The eye at the end of a balancer rod rocks on a spherical roller bearing, 90 mm outside and 23 mm wide, which sits in the middle of a 50 mm wide eye. The eye's bore runs straight through at 89.99 mm.

On each side of the bearing we need a piece that keeps its outer ring from wandering and carries a lip seal, 60 x 75 x 8 mm. From the bearing's side face to the eye's face there are 13.5 mm. The bearing's outer ring can be touched from 71 mm diameter outward; nothing may touch the inner ring.

The rod pulls with up to 47 kN, square to the bearing's axis, so the sideways force is small. Grease inside, dust outside. Two per robot, 2,000 a year.

A plain pressed ring does both jobs in the 13.5 mm that there are. It fills the space from the bearing to the eye's face, so the two rings trap the outer ring between them.

The outside is 90.08 mm, 0.09 over the bore. The press fit holds it against the small sideways force, and no circlip grooves weaken the eye. The bore is 75 mm for the seal over 10.5 mm of length, which takes its 8 mm with some to spare; toward the bearing it opens to 78 mm for 3 mm. Both diameters stay outside 71 mm, so the ring touches only the outer race.

It is turned in C45 from tube. The wall is 7.5 mm, so solid bar would mostly become chips. A 1 mm chamfer outside starts the ring in the eye.

The part in build123d (millimetres):

```python
"""Seal ring."""

import math
from collections import namedtuple
from build123d import *

X, Y, Z = Vector(1, 0, 0), Vector(0, 1, 0), Vector(0, 0, 1)
PITCH = {3: 0.5, 4: 0.7, 5: 0.8, 6: 1, 8: 1.25, 10: 1.5, 12: 1.75, 16: 2, 20: 2.5}
Seat = namedtuple("Seat", "at up d high cored lead", defaults=(0, 0))  # round, from its floor up; cored: the hole that is there before
Flat = namedtuple("Flat", "at up w h turn", defaults=(0,))  # a milled pad
Land = namedtuple("Land", "at up corners wide")  # a raised rim that is faced
Groove = namedtuple("Groove", "at up length w deep turn", defaults=(0,))  # from its floor up; its walls are finished with the end mill's side
Drilled = namedtuple("Drilled", "spots up d deep reamed", defaults=(False,))
Tapped = namedtuple("Tapped", "spots up d deep pitch", defaults=(0,))
Sunk = namedtuple("Sunk", "spots up d high")  # counterbores and spot faces, from their floors up
Round = namedtuple("Round", "outside inside grooves recesses", defaults=((), (), ()))  # a turned section: (radius, z) points; grooves outside and recesses inside (d, z, width)


def facing(at, up, turn=0):
    """The place at a point whose z looks along up."""
    return Plane(origin=Vector(at), x_dir=Y if abs(up.X) > 0.7 else X, z_dir=up).location * Rot(0, 0, turn)


def steps(*runs, start=0, lead=1, bore=False):
    """The section of a stepped shaft or bore from its (diameter, length) runs, with a lead-in on each edge."""
    points, z, way = [], start, -1 if bore else 1
    for k, (d, length) in enumerate(runs):
        drops = [way * (d - runs[n][0]) / 4 if 0 <= n < len(runs) else lead for n in (k - 1, k + 1)]
        first, last = [min(lead, drop) if d > 12 * bore and drop > 0.2 else 0 for drop in drops]
        points += [(d / 2 - way * first, z), (d / 2, z + first)] if first else [(d / 2, z)]
        z += length
        points += [(d / 2, z - last), (d / 2 - way * last, z)] if last else [(d / 2, z)]
    return points


def bores(*runs, **words):
    return steps(*runs, bore=True, **words)


STOCK = 3
DRAFT = 1.5
SNUG = 0.01
TIGHT = 0.09  # the press fit of large rings and sleeves
PAD_CORNER, GROOVE_CORNER = 25, 10  # left by the face mill and by the end mill
RING_LEAD = 2
PIVOT_BEARING = (50, 90, 23)
EYE_SEAL = (60, 75, 8)
SEAL_RING = Round(steps((PIVOT_BEARING[1] - SNUG + TIGHT, 13.5)), bores((78, 3), (EYE_SEAL[1], 10.5), lead=0.5))


def outline(corners):
    """The face inside corners (x, y) or (x, y, radius)."""
    if sum(corners[k - 1][0] * c[1] - corners[k - 1][1] * c[0] for k, c in enumerate(corners)) < 0:
        corners = corners[::-1]
    points, ends, edges = [Vector(c[0], c[1]) for c in corners], [], []
    for k, p in enumerate(points):
        radius = corners[k][2] if len(corners[k]) > 2 else 0
        a, b = (points[k - 1] - p).normalized(), (points[(k + 1) % len(points)] - p).normalized()
        half = math.acos(max(-1, min(1, a.dot(b)))) / 2
        ends.append((p + a * (radius / math.tan(half)), p + (a + b).normalized() * (radius / math.sin(half) - radius), p + b * (radius / math.tan(half))) if radius else (p,))
    for k, end in enumerate(ends):
        edges += [Edge.make_line(ends[k - 1][-1], end[0]), *([Edge.make_three_point_arc(*end)] if len(end) > 1 else [])]
    return Face(Wire(edges))


def inset(corners, by):
    """The same outline, further in."""
    points, out = [Vector(c[0], c[1]) for c in corners], []
    hand = math.copysign(1, sum(points[k - 1].cross(p).Z for k, p in enumerate(points)))
    for k, p in enumerate(points):
        a, b = (p - points[k - 1]).normalized(), (points[(k + 1) % len(points)] - p).normalized()
        q = p + Z.cross(a + b) * (hand * by / (1 + a.dot(b)))
        out.append((q.X, q.Y, max(corners[k][2] - by * math.copysign(1, hand * a.cross(b).Z), 4)))
    return out


def oblong(w, h, radius, x=0, y=0):
    return [(x + a * w / 2, y + b * h / 2, radius) for a, b in ((1, -1), (1, 1), (-1, 1), (-1, -1))]


def lump(place, corners, high, edge=0, lean=DRAFT):
    """An outline drawn out along the place's z (against it, if high is negative), with draft and a rounded far edge."""
    face = outline(corners)
    with BuildPart() as part:
        extrude(face, high, dir=Z)
        if lean:
            draft(part.faces().filter_by(Plane.XY, reverse=True), Plane.XY, lean if high > 0 else -lean)
        if edge:
            fillet(part.faces().sort_by(Axis.Z)[-1 if high > 0 else 0].edges(), edge)
    return place * part.part


def spun(place, section):
    """A section (radius, z, corner radius) turned about the place's z."""
    with BuildPart() as part:
        revolve(Plane.XZ * outline(section), Axis.Z)
    return place * part.part


def lead_angle(seat):
    return 30 if seat.lead == RING_LEAD else 45


def cutters(cut):
    """What a machined feature takes away."""
    if isinstance(cut, Flat):
        return [lump(facing(cut.at, cut.up, cut.turn), oblong(cut.w, cut.h, PAD_CORNER), STOCK + 1, lean=0)]
    if isinstance(cut, Land):
        return [lump(facing(cut.at, cut.up), inset(cut.corners, -2), STOCK + 1, lean=0)]
    if isinstance(cut, Groove):
        return [lump(facing(cut.at, cut.up, cut.turn), oblong(cut.length, cut.w, GROOVE_CORNER), cut.deep, lean=0)]
    r = cut.d / 2
    if isinstance(cut, Seat):
        slope = math.tan(math.radians(lead_angle(cut)))
        mouth = [(r, cut.high - cut.lead / slope), (r + cut.lead + 0.2 * slope, cut.high + 0.2), (0, cut.high + 0.2)] if cut.lead else [(r, cut.high), (0, cut.high)]
        return [spun(facing(cut.at, cut.up), [(0, 0), (r, 0), *mouth])]
    if isinstance(cut, Sunk):
        section = [(0, 0), (r, 0), (r, cut.high), (0, cut.high)]
    elif isinstance(cut, Tapped):
        pitch = cut.pitch or PITCH[cut.d]
        core, end = r - pitch / 2, -cut.deep - 2 * pitch
        section = [(0, 0.5), (r, 0.5), (r, -cut.deep), (core, -cut.deep), (core, end), (0, end - 0.6 * core)]
    else:
        end = -cut.deep - cut.reamed
        section = [(0, 0.5), (r, 0.5), (r, end), (0, end - 0.6 * r)]
    hole = spun(Pos(), section)
    return [facing(p, cut.up) * hole for p in cut.spots]


def machined(blank, cuts, room=None):
    """A blank less its cored room, with its pads, seats and holes."""
    faces = [shape for cut in cuts if isinstance(cut, (Flat, Land, Groove, Seat, Sunk)) for shape in cutters(cut)]
    holes = [shape for cut in cuts if isinstance(cut, (Drilled, Tapped)) for shape in cutters(cut)]
    with BuildPart() as part:
        add(blank)
        for shapes in (room, faces, holes):
            if shapes:
                add(shapes, mode=Mode.SUBTRACT)
    return part.part


section = SEAL_RING
cuts = ()

inside = section.inside or [(0, section.outside[0][1]), (0, section.outside[-1][1])]
inside = [p for k, p in enumerate(inside) if p[0] or len(inside) == 2 or any(q[0] for q in inside[max(k - 1, 0):k + 2]) or k in (0, len(inside) - 1)]
with BuildPart() as part:
    with BuildSketch(Plane.XZ):
        Polygon(*section.outside, *inside[::-1], align=None)
        for d, z, width in section.grooves:
            with Locations((d / 2, z)):
                Rectangle(d, width, align=Align.MIN, mode=Mode.SUBTRACT)
        for d, z, width in section.recesses:
            with Locations((0, z)):
                Rectangle(d / 2, width, align=Align.MIN, mode=Mode.SUBTRACT)
    revolve(axis=Axis.Z)

result = machined(part.part, cuts) if cuts else part.part
```
